- Vertical worm shaft of a drill's power feed. An overload clutch drives it from above; a handwheel below gives fine feed.
- Heights count from the thrust bearing's lower face.
- Worm wheel: axis at 95, 74 mm away; 60 teeth, module 2, right-handed, 124 mm across the tips at mid-face. The worm has one start.
- Bearings: 3203 at 0 to 17.5, held by an M17 × 1 nut below; 6202 at 134 to 145.
- Overload clutch: M15 × 1 spring nut at 145 to 150; on it disc springs, bore 12.2, and a washer, bore 12; driving ring, bore 12 with 10 mm flats, at 164.4 to 173; gear bush, bore 10, at 173.5 to 185.5, kept on from above.
- Handwheel: bore 12, hangs at -26 and is pushed up 8 mm onto a 4 mm cross pin at -20. An M6 end screw with washer stops it from falling off, at -46.
- The clutch slips at 10 N m.
- 300 a year.

I cut the thread into the shaft itself. With a 28 mm pitch diameter its root is 23 mm. A separate worm on a 17 mm shaft would have 3 mm of wall, and a keyway would take most of that. The shaft is turned from C45.

The threaded part is 32 mm in diameter and 44 mm long. At the worm's tip line the wheel's 124 mm circle is 43.8 mm wide, so every tooth in reach finds thread.

From there the diameters fall, apart from two undercuts, to 10 mm at the top and 12 mm at the bottom. Bearings, nuts and clutch parts therefore slide on from the two ends, each over smaller steps.

The clutch ring drives two flats, 10 mm apart. Taken as a 10 mm round, this section sees 10 N m / 196 mm³ = 51 MPa in torsion. A groove near the top takes the circlip that holds the gear.

At the bottom are the cross hole for the handwheel's pin and an M6 thread in the end.

CAD program (CadQuery, mm):

```python
"""Feed worm. z = 0 is the middle of its thread, 95 mm above the thrust bearing's lower face."""

from math import pi, radians, tan
import cadquery as cq


def seat_for(bearing):
    return BEARINGS[bearing][0] + SEAT


RUN = 0.05
SEAT = 0.012
BACKLASH = 0.1
CROSS_PIN = 4
RELIEF = 2
PITCH = {3: 0.5, 4: 0.7, 5: 0.8, 6: 1, 8: 1.25, 10: 1.5, 12: 1.75, 16: 2}
CIRCLIPS = {10: (9.6, 1), 14: (13.4, 1), 29: (27.6, 1.5), 30: (28.6, 1.5), 35: (33, 1.5), 40: (37.5, 1.75)}  # DIN 471: groove, thickness
BEARINGS = {"6002": (15, 32, 9), "6004": (20, 42, 12), "6005": (25, 47, 12), "6006": (30, 55, 13), "6008": (40, 68, 15), "6009": (45, 75, 16),
            "6202": (15, 35, 11), "6205": (25, 52, 15), "7202": (15, 35, 11), "3203": (17, 40, 17.5), "32007": (35, 62, 18), "32010": (50, 80, 20)}
WORM_M = 2
WORM_D = 28
DOG_BORE = 12
CROSS_Z = 95
LINK_Z = 173
WORM_TOP_BEARING = 134
OVERLOAD_NUT_Z = 145
WORM_THREADS, WORM_HALF, WORM_FLATS, WORM_PIN_Z = ((17, -9, 0), (15, OVERLOAD_NUT_Z, OVERLOAD_NUT_Z + 5)), 22, 164, -20 - CROSS_Z
WORM_END = -46
LINK_FACE = 12
OVERLOAD_JOURNAL = 10
WORM_CIRCLIP_Z = LINK_Z + LINK_FACE + 0.5
END_SCREW_D = 6


def spun(points):
    """Revolves a section of (radius, z) corners about the z axis."""
    return cq.Workplane("XZ").polyline(points).close().revolve(360, (0, 0, 0), (0, 1, 0))


def turned(z0, steps, edge=0.5):
    """A stepped round from z0: each step is a diameter and the z at which it ends. Both ends are chamfered."""
    points, z = [], z0
    for d, end in steps:
        points += [(d / 2, z), (d / 2, end)]
        z = end
    first, last = points[0][0], points[-1][0]
    return spun([(0, z0), (first - edge, z0), (first, z0 + edge), *points[1:-1], (last, z - edge), (last - edge, z), (0, z)])


def rack_gap(m):
    """One tooth space of a rack: u from the pitch line toward the tips, v along the rack."""
    half, slope = (pi * m / 2 + BACKLASH) / 2, tan(radians(20))
    return [(u * m, side * (half + u * m * slope)) for u, side in ((-1.25, -1), (1.2, -1), (1.2, 1), (-1.25, 1))]


def worm_thread(body, turns, phase):
    """Cuts a right-handed single start; at z = 0 the groove lies at the angle phase."""
    lead = pi * WORM_M
    path = cq.Workplane(obj=cq.Wire.makeHelix(lead, lead, WORM_D / 2))
    section = [(WORM_D / 2 + u, v) for u, v in rack_gap(WORM_M)]
    groove = cq.Workplane("XZ").polyline(section).close().sweep(path, isFrenet=True).rotate((0, 0, 0), (0, 0, 1), phase)
    for k in range(-turns, turns):
        body = body.cut(groove.translate((0, 0, k * lead)), clean=False)
    return body


steps = [(DOG_BORE - RUN, WORM_THREADS[0][1]), WORM_THREADS[0][::2], (15.4, RELIEF), (seat_for("3203"), BEARINGS["3203"][2]), (22, CROSS_Z - WORM_HALF),
         (WORM_D + 2 * WORM_M, CROSS_Z + WORM_HALF), (20, WORM_TOP_BEARING), (seat_for("6202"), OVERLOAD_NUT_Z - RELIEF), (13.4, OVERLOAD_NUT_Z), WORM_THREADS[1][::2],
         (12 - RUN, LINK_Z + 0.4), (OVERLOAD_JOURNAL - RUN, WORM_CIRCLIP_Z + 3)]
part = turned(WORM_END - CROSS_Z, [(d, z - CROSS_Z) for d, z in steps])
part = worm_thread(part, 4, 90)

# Two flats for the clutch's driving ring
flat_w = 7 - OVERLOAD_JOURNAL / 2
flats = (
    cq.Workplane("XY", origin=(0, 0, WORM_FLATS - CROSS_Z))
    .pushPoints([(7 - flat_w / 2, 0), (flat_w / 2 - 7, 0)])
    .rect(flat_w, 12)
    .extrude(LINK_Z + 1 - WORM_FLATS)
)
part = part.cut(flats)

# Circlip groove
groove_d, thickness = CIRCLIPS[OVERLOAD_JOURNAL]
circlip_groove = (
    cq.Workplane("XY", origin=(0, 0, WORM_CIRCLIP_Z - CROSS_Z - 0.05))
    .circle((OVERLOAD_JOURNAL + 1) / 2)
    .circle(groove_d / 2)
    .extrude(thickness + 0.1)
)
part = part.cut(circlip_groove)

# Cross pin
part = part.cut(cq.Workplane("YZ", origin=(0, 0, WORM_PIN_Z)).circle(CROSS_PIN / 2).extrude(10, both=True))

# A blind thread at its major diameter, with the core hole three pitches deeper
start, depth = WORM_END - CROSS_Z, 12
core, floor = (END_SCREW_D - PITCH[END_SCREW_D]) / 2, depth + 3 * PITCH[END_SCREW_D]
part = part.cut(spun([(0, start), (END_SCREW_D / 2, start), (END_SCREW_D / 2, start + depth), (core, start + depth),
                      (core, start + floor), (0, start + floor + 0.6 * core)]))

result = part
```
